Pressing this white side button frees the face of a desk robot. It rides on a sprung arm whose outer face lies 27.3 mm from the robot's centre line; the arm is 2.7 mm thick, reaches from 5.2 mm below mid-height to 0.7 mm above it and has a through pocket 4.4 mm long and 2.8 mm high, centred 2.2 mm below mid-height. The button passes a 9 x 7.8 mm opening with 1.3 mm corners, centred at mid-height on the same station along the body, in a wall whose outer face is 30 mm from the centre line, and it moves about 0.5 mm inward under an estimated 3 to 6 N from a finger; 20 a year, used indoors.

A finger must find the button and still push it fully home, so it stands 3 mm out of the wall for a stroke of about 0.5 mm. Its face is 8 x 7 mm, bulged by 0.9 mm, with edges rounded to 0.6 mm. That leaves 0.5 mm at each end and 0.4 mm above and below in the opening, so it does not rub when the arm swings.

The back bears flat on the arm with its lower 4.2 mm and takes any push up to 0.7 mm above the button's middle; its upper 2.8 mm has no arm behind it. A tenon, 4 mm long, 2.4 mm high and 2.4 mm deep, locates the button and, once glued, keeps it from tipping under a higher push: 6 N at the top edge pulls with 6 x 2.8 / 2.9 = 5.8 N, about 0.2 MPa on the glue round the tenon. It has 0.2 mm a side for glue, a chamfered tip, and ends 0.3 mm short of the arm's inner face. It sits 2.2 mm below the button's middle, where the pocket is.

The material is PA12, printed in nylon powder with the tenon along the layers, so that it does not snap off between two of them. It stays white without paint.

The part in build123d (millimetres):

```python
"""Release button. Side button, on the frame's release arm."""

import math
from build123d import *

CASE_W = 60
WIDEST_Y = 12
SIDE_R = 850
LEAD_IN = 0.4
BUTTON_Y, BUTTON_L, BUTTON_H, BUTTON_X = 20.3, 8, 7, 33
TENON, TENON_Z = (2.4, 4, 2.4), -2.2  # the button's, in the arm
ARM_X = 27.3


def half_width(y, inset=0):
    """Half the case's width at y."""
    return CASE_W / 2 - SIDE_R + math.sqrt((SIDE_R - inset) ** 2 - (y - WIDEST_Y) ** 2)


front, rear = BUTTON_Y - BUTTON_L / 2, BUTTON_Y + BUTTON_L / 2
with BuildPart() as button:
    with BuildSketch():
        with BuildLine():
            Polyline((BUTTON_X - 0.9, front), (ARM_X, front), (ARM_X, rear), (BUTTON_X - 0.9, rear))
            ThreePointArc((BUTTON_X - 0.9, rear), (BUTTON_X, BUTTON_Y), (BUTTON_X - 0.9, front))
        make_face()
    extrude(amount=BUTTON_H / 2, both=True)
    fillet([e for e in button.edges() if e.bounding_box().max.X > half_width(BUTTON_Y)], 0.6)
    with Locations((ARM_X, BUTTON_Y, TENON_Z)):
        Box(*TENON, align=(Align.MAX, Align.CENTER, Align.CENTER))
    chamfer(button.faces().sort_by(Axis.X)[0].edges(), LEAD_IN)

result = button.part
```
